Please close the underside of a drone's hollow front right arm. Wires and a lamp lens lie inside, and the motor above the outer end gives off about 3 W. Datum: fold axis, x toward the motor, y toward the nose, z up from the arm's underside.

- Channel: centred on y 2.5; 9.1 mm wide inside beyond x 34, 7.9 mm wide from x 22 to x 14.8. Nearer the pivot its tail-side wall flares out, to y -3.5 at x 9. The hub inside x 9 runs within the drone's body and stays open.
- Underside: climbs 1.2 mm toward the pivot between x 17 and x 13.5.
- Motor pod: opening about 19.1 mm across, centred on x 87.7, y 7.4.
- Leg: its inner face is 7.3 mm beyond the motor axis, turned 10° toward the nose.
- Posts: 3.8 mm across at x 30 and x 71, y 4, ending at z 2.7, piloted for 1.7 mm screws.
- Lens feet: undersides at z 1.05, to be kept from dropping.

The customer must be able to read here that this motor takes anticlockwise blades, which bear two raised pips; clockwise ones bear one. 60,000 a year.

Nothing heavy bears on this piece, so it is a 1.0 mm ABS plate set inside the channel with 0.1 to 0.2 mm of play at most of its edges. It follows the climb toward the pivot and stays flush with the arm. Its upper face, at z 1.0, sits just under the lens feet and traps them.

Near the hub the plate follows the channel's flare: its tail-side edge runs out from y -1.3 at x 14.8 to y -3.3 at x 9. A straight edge would leave a wedge open there, 2.2 mm wide at x 9, and bare the wires.

Two wells sink the screw heads. Each well's 1 mm floor rests on a post at z 2.7, so the heads do not stand out where the folded arms pass each other. Left round, the well at x 30 would come within 0.05 mm of the channel's nose-side wall, too near for moulded parts. Its outside is cut back 0.1 mm there, flush with the plate's edge, which leaves 0.9 mm of wall.

Under the motor the plate widens to an 18.9 mm disc with three slots, 9 × 1.4 mm, to let heat out. Gaps about as wide as these slots stay open at its edge: up to 1.5 mm in the rounded corner between channel and pod, near x 78, and up to 1.3 mm on each side of the leg. No wires run there. A short curved lip at the outer end blends the underside into the leg.

Two raised pips, 1.4 mm across and 0.3 mm high, mark the anticlockwise motor. They are cut into the mould, so they cannot wear off like a printed label and cost nothing per piece.

The model, in build123d:

```python
"""Front right cover."""

import math
from collections import namedtuple
from functools import cache
from build123d import *

WALL = 1.2
THIN = 1.0  # the plate and its wells
DRAFT = 1.0
RIB_DRAFT = 0.8
SIDES = (1, -1)
CLEAR = 2
WELL = 3.7
Arm = namedtuple("Arm", "pivot z sweep fold reach middle root rise step flare hand")
FRONT = Arm((27, -45), 37.3, -18, 108, 87.7, -2.5, (1.2, 9.2), (13.5, 17), (16.5, 20.5), 7.5, 1)
ARM_WIDTH, ARM_DEPTH = 11.5, 12
NECK_WALL = 1.8
NECK_TAPER = (22, 34)
POD_D = 21.6
POD_OFFSET = 4.9
LEG_LENGTH, LEG_TURN, LEG_BLEND = 34, -10, 1.5  # the craft stands on its belly feet, and the legs catch it when it leans
LEG = [(5.7, 7.2, 12.1, 4.1), (5.2, 7.2, 12.5, 4.5), (0, 7.3, 13.5, 4.6), (0.6 - LEG_LENGTH, 8.8, 11.8, 4.1), (-LEG_LENGTH, 9.2, 11.4, 3.7)]
COVER_START, COVER_SCREW_X, COVER_SCREW_Y, COVER_WELL_Z, FIT = 9, (30, 71), -1.5, 2.7, 0.1
COVER_FLARE = [(14.8, 1.3), (COVER_START, 3.3)]  # the plate's edge along the channel's flare, before it is mirrored
PIP_D = 1.4
PIP_HEIGHT = 0.3
PIP_PITCH = 2.6
CCW_PIPS = 2


def slope(angle):
    return math.tan(math.radians(angle))


def polar(radius, angle, centre=(0, 0)):
    return centre[0] + radius * math.cos(math.radians(angle)), centre[1] + radius * math.sin(math.radians(angle))


def inward(corners):
    """The inward normal of each side of an anticlockwise outline."""
    return [Vector(a[1] - b[1], b[0] - a[0]).normalized() for a, b in zip(corners, [*corners[1:], corners[0]])]


def inset(corners, by):
    """An anticlockwise outline of (x, y, radius) with its sides moved in, all alike or each by its own amount."""
    normals, moved = inward(corners), []
    amounts = by if isinstance(by, list) else [by] * len(corners)
    for k, (x, y, *radius) in enumerate(corners):
        m, n, a, b = normals[k - 1], normals[k], amounts[k - 1], amounts[k]
        step = (m * a + n * b) / (1 + m.dot(n))
        r = max(radius[0] - a * math.copysign(1, m.cross(n).Z), 0.2) if any(radius) else 0
        moved.append((x + step.X, y + step.Y, r))
    return moved


def outline(corners, z=0):
    """A closed wire through (x, y) or (x, y, corner radius)."""
    points, turns = [Vector(c[0], c[1], z) for c in corners], []
    for k, (point, corner) in enumerate(zip(points, corners)):
        if any(corner[2:]):
            back, on = (points[k - 1] - point).normalized(), (points[(k + 1) % len(points)] - point).normalized()
            half, r = math.acos(back.dot(on)) / 2, corner[2]
            turns.append([point + back * r / math.tan(half), point + (back + on).normalized() * (r / math.sin(half) - r), point + on * r / math.tan(half)])
        else:
            turns.append([point])
    edges = []
    for turn, following in zip(turns, [*turns[1:], turns[0]]):
        if len(turn) == 3:
            edges.append(Edge.make_three_point_arc(*turn))
        edges.append(Edge.make_line(turn[-1], following[0]))
    return Wire(edges)


def prism(corners, root, tip, draft=RIB_DRAFT, true_at=None):
    """An outline drawn along z, narrowing from root to tip. It has its true size at the tip, or at true_at."""
    if not draft:
        return Solid.extrude(Face(outline(corners, root)), (0, 0, tip - root))
    true_at, way = tip if true_at is None else true_at, math.copysign(slope(draft), tip - root)
    return Solid.make_loft([outline(inset(corners, (z - true_at) * way), z) for z in sorted((root, tip))], ruled=True)


def post(at, d, root, tip, draft=RIB_DRAFT):
    """A round boss or core pin along z, d across at its tip."""
    plane, height = Plane((*at, root), z_dir=(0, 0, tip - root)), abs(tip - root)
    return Solid.make_cone(d / 2 + height * slope(draft), d / 2, height, plane) if draft else Solid.make_cylinder(d / 2, height, plane)


def along(corners, y0, y1):
    """An outline of (x, z) drawn along y."""
    return Solid.extrude(Plane.XZ.offset(-y0) * Face(outline(corners)), (0, y1 - y0, 0))


def bore(at, mouth, floor, d):
    return post(at, d, mouth, floor, 0)


def motor_at(arm):
    return arm.reach, arm.middle - POD_OFFSET


def cover_screws(arm):
    return [(x, arm.middle + COVER_SCREW_Y) for x in COVER_SCREW_X]


def under_arm(arm, lift=0):
    """All that lies below an arm's underside, which rises toward the root."""
    return along([(-60, -80), (160, -80), (160, lift), (arm.rise[1], lift), (arm.rise[0], arm.root[0] + lift), (-60, arm.root[0] + lift)], -70, 70)


def leg_place():
    return Pos(motor_at(FRONT)) * Rot(0, 0, LEG_TURN)


def cover_wells(arm, wall=0):
    return [post(at, WELL - 0.2 + 2 * wall, -1, COVER_WELL_Z - THIN + wall, DRAFT) for at in cover_screws(arm)]


def pips(count, x, y, root, tip):
    return [post((x + k * PIP_PITCH, y), PIP_D, root, tip, 10) for k in range(count)]


@cache
def arm_cover(arm, count):
    widths = [(x, ARM_WIDTH / 2 - wall - 1.5 * FIT) for x, wall in zip((COVER_START, *NECK_TAPER, arm.reach), (NECK_WALL, NECK_WALL, WALL, WALL))]
    plan = [(x, arm.middle - side * half) for side in SIDES for x, half in widths[::side]]
    if arm.flare:
        plan[-1:] = COVER_FLARE
    with BuildPart() as cover:
        add([prism(plan, 0, ARM_DEPTH, 0), post(motor_at(arm), POD_D - 2 * WALL - 3 * FIT, 0, THIN, 0)])
        add(under_arm(arm, THIN), mode=Mode.INTERSECT)
        add([well & prism(plan, 0, ARM_DEPTH, 0) for well in cover_wells(arm, THIN)])  # no well stands out past the plate's edge
        add([under_arm(arm), *cover_wells(arm), *[bore(at, 0, COVER_WELL_Z, CLEAR) for at in cover_screws(arm)]], mode=Mode.SUBTRACT)
        if arm is FRONT:
            split(bisect_by=Plane(polar(LEG[0][1] - FIT, LEG_TURN, motor_at(arm)), z_dir=polar(1, LEG_TURN)), keep=Keep.BOTTOM)
            end, half = LEG[0][1] - FIT, LEG[1][3]
            blend = [(end - 3.4, 0.1), (end - 0.8, -0.1, LEG_BLEND), (end - 0.6, -1.8), (end - 0.05, -1.8), (end, 0), (end, 0.1)]
            add(leg_place() * along(blend, -half, half))  # blends the underside into the leg
        with BuildSketch():
            with Locations(motor_at(arm)), GridLocations(3.2, 0, 3, 1):
                SlotOverall(9, 1.4, rotation=90)
        extrude(amount=THIN, both=True, mode=Mode.SUBTRACT)
        add(pips(count, COVER_SCREW_X[1] + 5, arm.middle, THIN / 4, -PIP_HEIGHT))
    return cover.part


piece = arm_cover(FRONT, CCW_PIPS)

with BuildPart() as part:
    mirror(piece, about=Plane.XZ)

result = part.part
```
